- Frames a tablet on a hospital robot; staff grip its rim to tilt it.
- Datum: screen middle, front face; x to the viewer's right, y back.
- Tablet: 135 x 200 x 7.2, front at y = 3.4 behind a 1 mm squeezed seal; 129 x 194 must show. Plugs on top, x = 0 and −34.
- Keys: right edge, z = 70, 46, 32, 0.5 proud; pressed by loose pins, 4 mm thick, 9 long, feet 6 x 1.2. They must never jam.
- Backing plate: front y = 12.7, M3 screws at (±53, ±107).
- Camera: 14 mm lens, 12 long, face y = −1, z = 155; board screws (10.5, 165.5), (−10.5, 144.5).
- Microphone: 6 x 3, x = 22, z = 155.
- Rear half: joint y = 15, M3 screws (±70, 127), (±36, 160), (±68, −112).
- 40 yearly.

The tablet sets nearly everything. Its pocket is 136 x 201 mm, half a millimetre larger all round, and the window's rim covers 3 mm of each edge, enough to trap the seal. The body is 152 mm wide, which leaves 8 mm of frame beside the pocket for hands to grip.

That frame also guides the key pins. Each bore is 4.6 mm, widened to 7 for the foot, so a pin cannot fall out. The seat is deep enough that a key keeps 0.3 mm of freedom even with the tablet pushed hard against that side. The pins stand 1 mm proud.

I print it in PETG, face up, and paint it. Threaded inserts take the ten M3 screws, since the head is opened for service. Above the tablet the frame is hollowed for the plugs. A raised bump holds the camera on two pillars behind a 14.6 mm hole, and the microphone behind a 2 mm one.

CAD program (build123d, mm):

```python
"""Head front."""

from functools import cache
from build123d import *

CUT = Mode.SUBTRACT
FRONT = (0, -1, 0)
BACK = (0, 1, 0)
LEFT = (1, 0, 0)  # the robot's own left, which is the viewer's right
BOTH = (1, -1)
INSERT_L = {3: 4, 4: 6}
GLUE_GAP = 0.4  # printed seats come out 0.2 small
LENS_D = 14
CAMERA_HOLES = (10.5, 10.5)
EYE_L = 12
PILOT_HOLE = 1.8
HEAD_BODY, CHIN = (152, 0, 30, -114, 126, 6, 3), (158, -3, 31, -122, -102, 8, 4)
BROW, BUMP = (165, -5, 35, 112, 146, 12, 8), (96, -1, 31, 126, 175, 16, 6)
BROW_FALL = 9  # its shoulders slope away from the camera bump
HEAD_WALL = 2.4
HEAD_SPLIT = 15
TABLET_W, TABLET_H, TABLET_T, TABLET_R, TABLET_PLAY = 135, 200, 7.2, 6, 0.5
TABLET_KEYS, TABLET_KEY_H = (70, 46, 32), 0.5  # power and volume, on its right edge as the viewer sees it
TABLET_KEY_ROOM = TABLET_KEY_H + TABLET_PLAY + 0.3  # the keys stay free wherever the tablet lies in its pocket
PLUNGER_D, PLUNGER_L, PLUNGER_FOOT_D, PLUNGER_FOOT_T = 4, 9, 6, 1.2
GASKET_FITTED = 1
FOAM_FITTED = 2.1
WINDOW_W, WINDOW_H, WINDOW_R = 129, 194, 3
TOP_CAMERA_Z = 155
MIC_X = 22
MIC_D = 6
MIC_L = 3
TABLET_Y = HEAD_WALL + GASKET_FITTED
CRADLE_Y = TABLET_Y + TABLET_T + FOAM_FITTED
CRADLE_H = 226
CRADLE_SCREWS = [(i * 53, j * 107) for i in BOTH for j in BOTH]
CHIN_SCREWS, BROW_SCREWS = [(s * 68, -112) for s in BOTH], [(s * x, z) for x, z in ((70, 127), (36, 160)) for s in BOTH]
HEAD_SCREWS = CHIN_SCREWS + BROW_SCREWS
BOSS_D = 10


def block(xs, ys, zs, mode=Mode.ADD):
    """A box between two values on each axis."""
    with Locations((min(xs), min(ys), min(zs))):
        Box(*(abs(b - a) for a, b in (xs, ys, zs)), align=Align.MIN, mode=mode)


def about(size, middle=0):
    return middle - size / 2, middle + size / 2


def rod(d, at, along, length, mode=Mode.ADD):
    with Locations(Plane(at, z_dir=along)):
        Cylinder(d / 2, length, align=(Align.CENTER, Align.CENTER, Align.MIN), mode=mode)


def bore(d, at, along, length):
    rod(d, at, along, length, CUT)


def cone(d, end_d, at, along, length, mode=CUT):
    with Locations(Plane(at, z_dir=along)):
        Cone(d / 2, end_d / 2, length, align=(Align.CENTER, Align.CENTER, Align.MIN), mode=mode)


def blind_hole(d, at, along, depth):
    bore(d, at, along, depth)
    cone(d, 0, Vector(at) + Vector(along) * depth, along, 0.3 * d)


def insert_hole(d, at, along):
    blind_hole(d + 1, at, along, INSERT_L[d] + 1)


def facing(y):
    """The upright plane at y, with x across and z up; its normal points forward."""
    return Plane.XZ.offset(-y)


def slab(width, ys, zs, corner, mode=Mode.ADD, x=0):
    """A rounded rectangle seen from the front, between two depths."""
    with BuildSketch(facing(max(ys))) as outline:
        with Locations((x, sum(zs) / 2)):
            RectangleRounded(width, zs[1] - zs[0], corner)
    extrude(outline.sketch, abs(ys[1] - ys[0]), mode=mode)


def lying(part):
    """Lays the finished part down: the brief's z then runs along x, and its x along -z; y stays."""
    with BuildPart() as laid:
        add(part, rotation=(0, 90, 0))
    return laid.part


def cushion(sizes, wall, fall):
    width, front, back, low, high, corner, edge = sizes
    side = [(width / 2, low), (width / 2, high - fall), *([(BUMP[0] / 2, high)] if fall else [])]
    with BuildPart() as body:
        with BuildSketch(facing(back - wall)) as outline:
            Polygon(*side, *[(-x, z) for x, z in side[::-1]], align=None)
            fillet(outline.vertices(), corner)
            if wall:
                offset(amount=-wall)
        extrude(amount=back - front - 2 * wall)
        ends = body.faces().sort_by(Axis.Y)
        fillet(ends[0].edges() + ends[-1].edges(), edge - wall)
    return body.part


@cache
def head_body(wall):
    with BuildPart() as body:
        for sizes in (HEAD_BODY, CHIN, BROW, BUMP):
            add(cushion(sizes, wall, BROW_FALL if sizes is BROW else 0))
    return body.part


seat = BUMP[1] + EYE_L
with BuildPart() as room:
    add(head_body(HEAD_WALL))
    block(about(200), (-10, CRADLE_Y), (CHIN[3], CRADLE_H / 2), CUT)  # the frame round the tablet
    block((-44, 44), (HEAD_WALL, CRADLE_Y), (0, CRADLE_H / 2))  # way for its plugs
    for x, z in HEAD_SCREWS:
        bore(BOSS_D, (x, -10, z), BACK, 50)
    for s in BOTH:
        bore(6, (s * CAMERA_HOLES[0], seat, TOP_CAMERA_Z + s * CAMERA_HOLES[1]), FRONT, 20)
    bore(MIC_D + 4, (MIC_X, BUMP[1] + HEAD_WALL + MIC_L, TOP_CAMERA_Z), FRONT, 10)
with BuildPart() as front:
    add(head_body(0))
    split(bisect_by=facing(HEAD_SPLIT), keep=Keep.TOP)
    add(room.part, mode=CUT)
    slab(TABLET_W + 2 * TABLET_PLAY, (HEAD_WALL, HEAD_SPLIT), about(TABLET_H + 2 * TABLET_PLAY), TABLET_R, CUT)
    slab(WINDOW_W, (-1, HEAD_SPLIT), about(WINDOW_H), WINDOW_R, CUT)
    for z in TABLET_KEYS:
        at = (TABLET_W / 2, TABLET_Y + TABLET_T / 2, z)
        bore(PLUNGER_D + 0.6, at, LEFT, 2 * PLUNGER_L)
        bore(PLUNGER_FOOT_D + 1, at, LEFT, TABLET_KEY_ROOM + PLUNGER_FOOT_T)
    block((TABLET_W / 2, TABLET_W / 2 + TABLET_KEY_ROOM), (TABLET_Y, HEAD_SPLIT), (TABLET_KEYS[-1] - 7, TABLET_KEYS[0] + 7), CUT)  # room for the keys
    bore(LENS_D + 0.6, (0, BUMP[1], TOP_CAMERA_Z), BACK, HEAD_WALL)
    bore(2, (MIC_X, BUMP[1], TOP_CAMERA_Z), BACK, HEAD_WALL)  # sound hole
    bore(MIC_D + GLUE_GAP, (MIC_X, BUMP[1] + HEAD_WALL, TOP_CAMERA_Z), BACK, MIC_L)
    for s in BOTH:
        bore(PILOT_HOLE, (s * CAMERA_HOLES[0], seat, TOP_CAMERA_Z + s * CAMERA_HOLES[1]), FRONT, 7)
    for x, z in HEAD_SCREWS:
        insert_hole(3, (x, HEAD_SPLIT, z), FRONT)
    for x, z in CRADLE_SCREWS:
        insert_hole(3, (x, CRADLE_Y, z), FRONT)

result = lying(front.part)
```
